A pump blows about 16 m³/h of water straight up out of a pool robot. This part covers the outlet.

- Datum: x forward, y from the centre line, z up from the floor.
- The pump's duct ends at z 274, bore 72.8 mm, outside about 77.5 mm, axis at x 68.
- The front cover's opening is six-sided. At z 274 its corners are at x 133.4, y ±42.4 and x 48, y ±63.4; its front edge slopes, to x 142.4 at z 261. Behind x 47 a hinged lid closes round the part, to x 9.7, y ±43.8.
- The deck offers posts at x 30, y ±25, top at z 266, with pilots for 3.5 mm screws, and at x 122, y ±28, top at z 260.
- A 12 mm test finger must not pass.
- With the lid open it must come off from above, with the cover in place, to clear the impeller.
- Top no higher than z 300. Sun and chlorine. 20,000 a year.

The outlet should let the jet through and keep fingers out. Eight slots, 6.5 mm wide at 10 mm pitch, stop a 12 mm finger as long as the bars between them stay put. The longest run 94 mm, 3.5 mm wide and 3 mm thick; untied, about 16 N sideways on each would spring two of them 12 mm apart. So a cross bar 3 mm wide and 3 mm thick ties all the bars at x 74. It makes them more than five times as stiff sideways, and with its rounded corners takes some 190 mm² of the opening.

With the cross bar, the slots together open about 3,900 mm², against 4,160 mm² at the duct's end. But only some 2,450 mm² of that lies straight over the bore, and the bars stand just 11 mm above the duct. The jet must spread, or speed up by as much as 1.7 times, so the grille costs some flow; how much, a measurement with and without it must show.

It is moulded in ASA for the sun, with a top wall of 3 mm. The slots run fore and aft and taper by 2° a side, so the mould forms them without slides.

The front flank slopes like the cover's opening and so hooks under its edge. Two feet rest on the front posts and need no screws. At the rear, two screws sit in wells on the taller posts, reached from above. With these out, the grille slides aft until the hook is free, and lifts off.

The part in CadQuery (millimetres):

```python
"""Grille. Its nose hooks under the front cover. With the lid open and two screws out it slides aft and lifts off, and the impeller lies open."""

from math import radians, tan
import cadquery as cq

WALL = 3
FINE = 0.6
SIDES = (-1, 1)  # right, left
CLEAR = {2.9: 3.2, 3.5: 3.8, 4.2: 4.5, 3: 3.4}
BOSS = {2.9: 6.5, 3.5: 7.5, 4.2: 9}
GRILLE = [(261, 142, 43, 63.3, 10, 44), (274, 133, 42, 63, 10.5, 43), (288, 118, 34, 48, 24, 34)]  # height, nose x and half width, widest half width, tail x and half width
GRILLE_WIDEST_X, GRILLE_SLOTS, GRILLE_PITCH, GRILLE_SLOT = 48, 8, 10, 6.5
CROSS_BAR_X = 74  # middle of the longest slots: ties the bars, so that a finger can't part them
GRILLE_SCREWS, TOWER_Z, GRILLE_FEET, FEET_Z = [(30, s * 25) for s in SIDES], 266, [(122, s * 28) for s in SIDES], 260


def slope(angle):
    return tan(radians(angle))


def post(at, d, length, draft=FINE):
    """A round boss or core pin: d across where it starts, narrowing by the draft along its way."""
    return cq.Workplane(obj=cq.Solid.makeCone(d / 2, d / 2 - length * slope(draft), length, cq.Vector(*at)))


def hole(at, d, length):
    return cq.Workplane("XY", origin=at).circle(d / 2).extrude(length)


def pad(at, w, l, r, height, draft=FINE):
    """A rounded rectangle, w by l where it starts, narrowing by the draft over its height (which may be negative)."""
    less = abs(height) * slope(draft)
    start = cq.Sketch().rect(w, l).vertices().fillet(r).reset()
    end = cq.Sketch().rect(w - 2 * less, l - 2 * less).vertices().fillet(max(r - less, 0.2)).reset()
    return cq.Workplane("XY", origin=at).placeSketch(start, end.moved(cq.Location((0, 0, height)))).loft(ruled=True)


def outline(points, radii=()):
    """A face inside the points, with the corners in radii, (index, radius), rounded."""
    corners = [cq.Vector(x, y, 0) for x, y in points]
    face = cq.Face.makeFromWires(cq.Wire.makePolygon(corners, close=True))
    for index, r in radii:
        corner = min(face.Vertices(), key=lambda v: (v.Center() - corners[index]).Length)
        face = face.fillet2D(r, [corner])
    return face


def grille_form(more=0, lower=0):
    sections = []
    for z, nose, nose_half, half, tail, tail_half in GRILLE:
        side = [(nose + more, nose_half + more), (GRILLE_WIDEST_X, half + more), (tail - more, tail_half + more)]
        face = outline(side + [(x, -y) for x, y in side[::-1]], [(k, r + more) for k, r in enumerate((13, 8, 11, 11, 8, 13))])
        sections.append(face.moved(cq.Location((0, 0, z - lower))).outerWire())
    return cq.Workplane(obj=cq.Solid.makeLoft(sections, True))


def grille_slots():
    top, nose, _, _, tail, _ = GRILLE[-1]
    rows = [(k - (GRILLE_SLOTS - 1) / 2) * GRILLE_PITCH for k in range(GRILLE_SLOTS)]
    ends = [(tail + 12, nose - 28) if abs(y) > 30 else (tail + 6, nose - 2) if abs(y) > 20 else (tail + 3, nose + 3) for y in rows]
    return [pad(((a + b) / 2, y, top), b - a, GRILLE_SLOT, 2, -9, 2) for y, (x0, x1) in zip(rows, ends)
            for a, b in ((x0, CROSS_BAR_X - WALL / 2), (CROSS_BAR_X + WALL / 2, x1))]  # the cross bar is left between them


def grille_wells():
    return [post((x, y, TOWER_Z + 2.5), 7.4, 20, -FINE) for x, y in GRILLE_SCREWS]


legs = [post((x, y, z), d, 30, -FINE) for spots, z, d in ((GRILLE_SCREWS, TOWER_Z, 10.6), (GRILLE_FEET, FEET_Z, BOSS[2.9])) for x, y in spots]

grille = grille_form().faces(">Z").edges().fillet(4)
grille = grille.cut(grille_form(-2.2, WALL))
for leg in legs:
    grille = grille.union(leg.intersect(grille_form(-1, 1.5)))
for slot in grille_slots():
    grille = grille.cut(slot)
for tool in grille_wells() + [hole((x, y, TOWER_Z), CLEAR[3.5], WALL) for x, y in GRILLE_SCREWS]:
    grille = grille.cut(tool)
for x, y in GRILLE_FEET:
    grille = grille.cut(post((x, y, FEET_Z), 2.7, 30).intersect(grille_form(-1.8, 2.4)))

result = grille
```
